A 4 kg servo motor has to slide on the back of a belt case to set its belt, and this part carries it. Datum: the motor axis and the case's rear face. The motor has an 80 mm spigot, 3 mm long, an 86 mm square flange 8 mm thick, and four holes for M6 x 16 screws on a 100 mm circle. Its flange should sit 10 mm behind the case. Its 56 mm pulley should come out with it. Fixed M6 threads lie 50 either side, 33 above and below; their screws are 35 long with 12 mm washers 1.6 thick, pass 17 mm of case, and should engage 12. Travel is 4 mm up and 1.5 down. Two M4 screws pull from below, 28 either side and 5 behind, with about 160 N each. A cover ends 43.5 above. The case is 112 wide at its foot. 200 a year.

Two thicknesses are needed. The middle is 10 mm, to set the flange and to give the M6 x 16 motor screws 8 mm of thread. The side ears are 4 mm: 35 - 17 - 1.6 - 4 leaves 12.4 mm of clamp screw in its thread. So I mill it from plate, in S235, which holds short threads well.

The plate is 112 x 87 mm, and its upper edge meets the cover. The thick part is 87 mm wide, which just clears the washers. Slots 6.6 mm wide give the 4 mm up and 1.5 mm down.

The spigot's seat is bored to H7 and 3.5 mm deep, so the flange seats before the spigot bottoms. Inside it a 60 mm hole lets the 56 mm pulley pass. The M4 threads run 12.5 mm up from the lower edge, at half the thickness.

The model, in CadQuery:

```python
"""Motor plate.

The origin is on the motor's axis, at the case's rear face. Z runs toward the motor
and Y runs down, so top_edge is the lower edge of the mounted plate.
"""

import cadquery as cq

EDGE = 0.5
PITCH = {4: 0.7, 5: 0.8, 6: 1, 8: 1.25}
CLEAR = {4: 4.5, 5: 5.5, 6: 6.6, 8: 9}
RIM_D = 56
CASE_T = 17
CASE_NARROW = 56
TIE_X = 50
CLAMP_SPAN = 66
PULLEY_GAP = RIM_D + 4
SLACKEN, TIGHTEN = 4, 1.5  # the motor's travel up and down
SPIGOT_D = 80
SPIGOT_L = 3
MOTOR_PCD = 100
PLATE_SQ, PLATE_T, EAR_T = 87, 10, 4
BAR_R = 2
TENSION_SCREWS = [(x, CASE_T + PLATE_T / 2) for x in (-28, 28)]
TENSION_DEEP = 12.5
UP = (True, True, False)


def tapped(face, places, d, deep):
    """Blind threads into the face, drilled three pitches deeper."""
    holes = face.pushPoints(places)
    thread = holes.circle(d / 2).extrude(deep)
    drill = holes.circle((d - PITCH[d]) / 2).extrude(deep + 3 * PITCH[d])
    return thread.union(drill)


# Slots in a piece that travels with the motor, for something fixed
travel_slots = (
    cq.Workplane("XY", origin=(0, (SLACKEN - TIGHTEN) / 2, 0))
    .rarray(2 * TIE_X, CLAMP_SPAN, 2, 2)
    .slot2D(SLACKEN + TIGHTEN + CLEAR[6], CLEAR[6], 90)
    .extrude(EAR_T)
)

plate = (
    cq.Workplane("XY")
    .box(2 * CASE_NARROW, PLATE_SQ, EAR_T, centered=UP)
    .edges("|Z")
    .fillet(BAR_R)
    .cut(travel_slots)
    .union(cq.Workplane("XY").box(PLATE_SQ, PLATE_SQ, PLATE_T, centered=UP))
)

# H7 seat for the motor's spigot
plate = (
    plate.faces(">Z")
    .workplane(origin=(0, 0, PLATE_T))
    .cboreHole(PULLEY_GAP, SPIGOT_D, SPIGOT_L + EDGE)
)

# M6
plate = (
    plate.faces(">Z")
    .workplane(origin=(0, 0, PLATE_T))
    .polarArray(MOTOR_PCD / 2, 45, 360, 4)
    .hole(6)
)

top_edge = cq.Workplane("XZ", origin=(0, PLATE_SQ / 2, -CASE_T))
plate = plate.cut(tapped(top_edge, TENSION_SCREWS, 4, TENSION_DEEP))

result = plate
```
